Under each rotor of a toy quadcopter a gear runs in a cup that is open below. This part closes the cup, and comes off when the gear needs cleaning.

- Datum: heights from the body's joint plane; x outward from the craft's centre; mm.
- Cup's rim at height -9: a teardrop, inside radius 14.85 about the rotor axis (x 107.5) and 3.35 about x 87.5, with a wall of 0.75 outside that.
- A boss in the tail, at x 87.5, ends at -9 and takes a 1.4 x 5 screw.
- The craft's leg stands in line with that screw, about 50 below it, and must come off first to let a screwdriver in; one screw holds it.
- The gear, 25.3 across, ends at -5.5, its hub at -7.1, and the shaft's head at -7.7.
- When a propeller is pushed on by hand, the shaft must be stopped within 0.5 mm.
- Air must pass to the motor above.
- The lawn is at -81; keep 60 clear.
- 400,000 a year.

The cover follows the teardrop, so it can go on only one way round. It is polypropylene, injection moulded, with a 0.75 mm floor at height -12. A lip 0.9 mm high enters the cup with 0.1 mm of play and locates it, so one screw in the tail is enough. The lip stops short of the shell's boss there.

The screw's head sits in a well at -10.2, which leaves 3.8 mm of the screw in the boss. A small boss under the floor surrounds the well and is the lowest point, at -12.8.

A pip rises from the floor on the rotor's axis to -8.1. That is 0.4 mm under the shaft's head: clear while it runs. It is there to stop the shaft if a hard push from above makes the collar that holds the shaft up slip, but the cover alone can't do that. The pip stands on a strip of floor 2.3 mm wide and 23 mm long between two slots, which 1 N bends by about 0.5 mm: the shaft then drops 0.9 mm where 0.5 mm is allowed, and a hard push drives it further. Even without slots the floor would bend by about 0.1 mm a newton, which is all that the pip's gap leaves of the 0.5 mm. So the floor is backed from below whenever a propeller is pushed on. The assembly fixture has a flat rest 10 mm across that touches the floor on the rotor's axis, and with it the pip stops the shaft after 0.4 mm. The owner's leaflet says to press a fingertip up there first, so that the pip already touches the shaft, and to hold it there against the push; an owner who doesn't has only the collar's grip. Seven slots 2.5 mm wide let air in, and some grit with it. The outline stands 0.5 mm inside the cup's outer edge, so a slight mismatch doesn't show.

The model, in build123d:

```python
"""Gear cover."""

import math
from build123d import *

SPAN = 152
REACH = SPAN / math.sqrt(2)
WALL = 0.75  # in PP, since ABS does not fill so thin a wall
FIT = 0.1  # play a side between mouldings
DRAFT = math.tan(math.radians(0.75))
GEAR_HUB_Z = (-7.1, -3.1)
SHAFT_HEAD = (3, 0.6)
CLEAR = 1.5
WELL_R = 1.5
CUP_R, CUP_TAIL_R, CUP_TAIL_X, CUP_RIM, CUP_BOTTOM = 16.1, 4.6, 87.5, -9, -12
CUP_TAPER, COVER_STEP, COVER_LIP, COVER_WELL_TOP = 0.5, 1, 0.9, -10.2
COVER_BOSS_R, COVER_BOSS_H = 2.3, 0.8
PIP_R, PIP_GAP = 0.7, 0.4  # the pip under the rotor shaft
COVER_SLOTS = ((-13.5, 12), (-9.8, 16), (-6.1, 20), (-2.4, 23), (2.4, 23), (6.1, 20), (9.8, 14))  # x from the rotor and length
COVER_SLOT_W = 2.5


def turned(points, at=(0, 0), rounds=()):
    """A solid of revolution about the upright through at, from (radius, z) points; rounds: (index, radius) of corners."""
    with BuildPart() as solid:
        with BuildSketch(Plane.XZ) as profile:
            with BuildLine():
                Polyline(*points, close=True)
            make_face()
            for k, radius in rounds:
                fillet(profile.vertices().sort_by_distance((*points[k], 0))[0], radius)
        revolve(axis=Axis.Z)
    return solid.part.moved(Location((*at, 0)))


def post(at, r, tip, root):
    """A pin of radius r at the height tip, which widens with draft toward the height root."""
    return turned([(0, tip), (r, tip), (r + DRAFT * abs(root - tip), root), (0, root)], at)


def tapered(outline, *levels):
    """A solid through outline(inset) at each (z, inset)."""
    with BuildPart() as solid:
        loft([Pos(0, 0, z) * outline(inset) for z, inset in levels], ruled=True)
    return solid.part


def teardrop(inset):
    """The outline of a gear cup."""
    big, small = CUP_R - inset, CUP_TAIL_R - inset
    a = math.acos((small - big) / (REACH - CUP_TAIL_X))
    front, tail = [(x + r * math.cos(a), r * math.sin(a)) for x, r in ((REACH, big), (CUP_TAIL_X, small))]
    with BuildSketch() as outline:
        with BuildLine():
            ThreePointArc(front, (REACH + big, 0), (front[0], -front[1]))
            ThreePointArc(tail, (CUP_TAIL_X - small, 0), (tail[0], -tail[1]))
            Line(front, tail)
            Line((front[0], -front[1]), (tail[0], -tail[1]))
        make_face()
    return outline.sketch


lip = CUP_TAPER + WALL + FIT
with BuildPart() as cover:
    add(tapered(teardrop, (CUP_BOTTOM, COVER_STEP + 0.5), (CUP_RIM, COVER_STEP)))
    fillet(cover.edges().group_by(Axis.Z)[0], 0.9)
    add(tapered(teardrop, (CUP_RIM, lip), (CUP_RIM + COVER_LIP, lip + 0.1)))
    add(tapered(teardrop, (CUP_BOTTOM + WALL, lip + WALL + 0.1), (CUP_RIM + COVER_LIP, lip + WALL)), mode=Mode.SUBTRACT)
    with Locations((CUP_TAIL_X + 3, 0, CUP_RIM)):  # the lip stops short of the shell's boss
        Box(10, 20, 2, align=(Align.MAX, Align.CENTER, Align.MIN), mode=Mode.SUBTRACT)
    add(post((CUP_TAIL_X, 0), CUP_TAIL_R - COVER_STEP - 1, CUP_RIM, CUP_BOTTOM + WALL / 2))
    add(turned([(0, CUP_BOTTOM - COVER_BOSS_H), (COVER_BOSS_R, CUP_BOTTOM - COVER_BOSS_H), (COVER_BOSS_R + 0.1, CUP_BOTTOM + WALL / 2), (0, CUP_BOTTOM + WALL / 2)], (CUP_TAIL_X, 0), [(1, 0.4)]))
    add(post((REACH, 0), PIP_R, GEAR_HUB_Z[0] - SHAFT_HEAD[1] - PIP_GAP, CUP_BOTTOM + WALL / 2))  # with a rest under the floor, it backs the shaft while a propeller is pushed on
    add(post((CUP_TAIL_X, 0), WELL_R, COVER_WELL_TOP, CUP_BOTTOM - 1), mode=Mode.SUBTRACT)
    with BuildSketch(Plane.XY.offset(CUP_BOTTOM)):
        with Locations((CUP_TAIL_X, 0)):
            Circle(CLEAR / 2)
        for x, length in COVER_SLOTS:
            with Locations((REACH + x, 0)):
                SlotOverall(length, COVER_SLOT_W, rotation=90)
    extrude(amount=CUP_RIM - CUP_BOTTOM, mode=Mode.SUBTRACT)

result = cover.part
```
